- Collects the current of four 18650 cells in parallel, at one end of a battery's chain.
- Cells: in a straight row at 20 mm pitch, with flat poles in one plane. The strip joins either four minus poles or four plus poles. Round each plus pole, an insulating ring covers the can's rim, which is minus and lies under the strip.
- The strip lies in a channel of an insulating holder, 71 mm long, 11 mm wide and 2.5 mm deep, centred on the row.
- The pack's main lead is soldered on at the middle of the row.
- 40 A at most in all, 10 A from each cell.
- The cells must not be heated through while they are joined.
- Dry, up to 65 °C. 80 a year.

Cells that can't stand heat are spot welded, which asks for a thin metal of fairly high resistance. Nickel silver welds well at 0.3 mm and also takes solder for the lead. Copper would conduct better, but it draws the weld's heat away. Pure nickel welds well too, and would lose only about a quarter as much.

The strip is 70 × 10 mm, which leaves 0.5 mm to the channel all round and covers the middle of all four poles. Its ends are rounded to 4 mm, so no sharp corner sits near the insulation.

With the lead in the middle, each half carries only two cells, 20 A. The section is 10 × 0.3 = 3 mm², so 10 mm of strip has about 1 milliohm. From the lead to the inner cell that costs 20² × 0.001 = 0.4 W, and from there to the outer cell 0.2 W: 1.2 W for the whole strip at full current.

It is a flat blank, cut by laser from sheet.

The model, in CadQuery:

```python
"""End strip. One strip along a row of cells, or a ladder over two rows."""

import cadquery as cq

CELL_PITCH = 20
CELL_ROWS = 4
STRIP = 0.3
STRIP_WIDTH = 10
rows = 1

strip = (
    cq.Workplane("XY")
    .rect((CELL_ROWS - 1) * CELL_PITCH + STRIP_WIDTH, (rows - 1) * CELL_PITCH + STRIP_WIDTH)
    .extrude(STRIP)
    .edges("|Z")
    .fillet(4)
)
if rows > 1:
    windows = (
        cq.Workplane("XY")
        .rarray(CELL_PITCH, CELL_PITCH, CELL_ROWS - 1, rows - 1)
        .rect(CELL_PITCH - STRIP_WIDTH, CELL_PITCH - STRIP_WIDTH)
        .extrude(STRIP)
    )
    strip = strip.cut(windows)

result = strip
```
